A robot's forearm must carry a junction box and two pressure switches for its air lines, beside the connectors on its top. Datum: wrist centre; x rearward, y right, z up, in mm.

- Fixing: a flat pad at z 53 with two M4 threads at x 120, y ±22.
- A connector block stands on the same pad from x 129 rearward, 72 wide.
- Junction box: 60 × 28, 140 g, centred at x 142, y −56, on top; M4 threads in its base at x 124 and 160.
- Switches: 28 × 22, 20 g each, M3 threads 16 apart in their backs. One stands at x 95, y −77; the other hangs at x 66, y −77, clear of the hoses above.
- Below, a plastic side cover reaches up to z 52 at y −41 and slopes down outward, to z 47.5 at y −59. Forward of x 107 its upper part reaches out only to y −53.
- Shocks up to 5 g; indoor use.
- 1,000 a year.

All three devices can share one level just above the side cover, so a flat plate is enough, with no bends. It is laser cut from 4 mm 6061-T6 and powder coated.

A leg 15.5 mm wide crosses the forearm between x 112 and 127.5 and takes both fixing screws. It stops 1.5 mm short of the connector block. On the left the plate widens rearward under the box and forward for the switches.

The devices are screwed from the far side of the plate, through 4.5 and 3.4 mm holes. The same flat plate thus carries one switch on top and one underneath.

Plate and devices weigh about 0.24 kg. At 5 g that is 12 N, some 35 mm beyond the nearer screw. Across that screw's hole the leg has 11 × 4² / 6 = 29 mm³, so it bends at about 14 MPa.

The part in FreeCAD (millimetres):

```python
"""Sensor deck. x and y run from the wrist centre; z = 0 is the plate's underside, which lies on the pad at z 53."""

import math
import FreeCAD as App
import Part
from FreeCAD import Vector

CLEARANCE = {3: 3.4, 4: 4.5, 5: 5.5, 6: 6.6, 8: 9, 10: 11, 12: 13.5}


def grid(xs, ys):
    return [(x, y) for x in xs for y in ys]


def both(value):
    return -value, value


def outline(corners):
    """A polygon of corners (x, y, radius)."""
    points = [Vector(x, y, 0) for x, y, r in corners]
    stretches = []
    for k, (x, y, r) in enumerate(corners):
        point = points[k]
        a = (point - points[k - 1]).normalize()
        b = (points[(k + 1) % len(points)] - point).normalize()
        leg = r * math.tan(a.getAngle(b) / 2)
        middle = point + (b - a).normalize() * (math.hypot(r, leg) - r)
        stretches.append((point - a * leg, middle, point + b * leg))
    edges = []
    for this, following in zip(stretches, stretches[1:] + stretches[:1]):
        edges.append(Part.Arc(*this).toShape())
        edges.append(Part.LineSegment(this[-1], following[0]).toShape())
    return Part.Face(Part.Wire(edges))


DECK_SCREWS = grid([120], both(22))


def plate(face, thick, holes):
    """A laser-cut blank. holes: (diameter, points)."""
    blank = face.extrude(Vector(0, 0, thick))
    drills = [Part.makeCylinder(d / 2, thick + 2, Vector(x, y, -1)) for d, points in holes for x, y in points]
    return blank.cut(drills)


SENSOR_BOX = (112, 172, -70, -42)
SENSOR_Y = -56
DECK_THICK = 4
SENSOR_SCREWS = grid((SENSOR_BOX[0] + 12, SENSOR_BOX[1] - 12), [SENSOR_Y])
SWITCH_SCREWS = grid(both(8), [0])
SWITCHES = grid((95, 66), [-77])

result = plate(outline([(51, -88, 4), (110, -88, 3), (116, -70, 3), (182, -70, 4), (182, -40, 4), (127.5, -40, 2), (127.5, 29, 4), (112, 29, 4),
                        (112, -40, 3), (90, -62, 6), (51, -62, 4)]), DECK_THICK,
               [(CLEARANCE[4], DECK_SCREWS + SENSOR_SCREWS), (CLEARANCE[3], [(x + u, y) for x, y in SWITCHES for u, _ in SWITCH_SCREWS])])
Part.show(result)
```
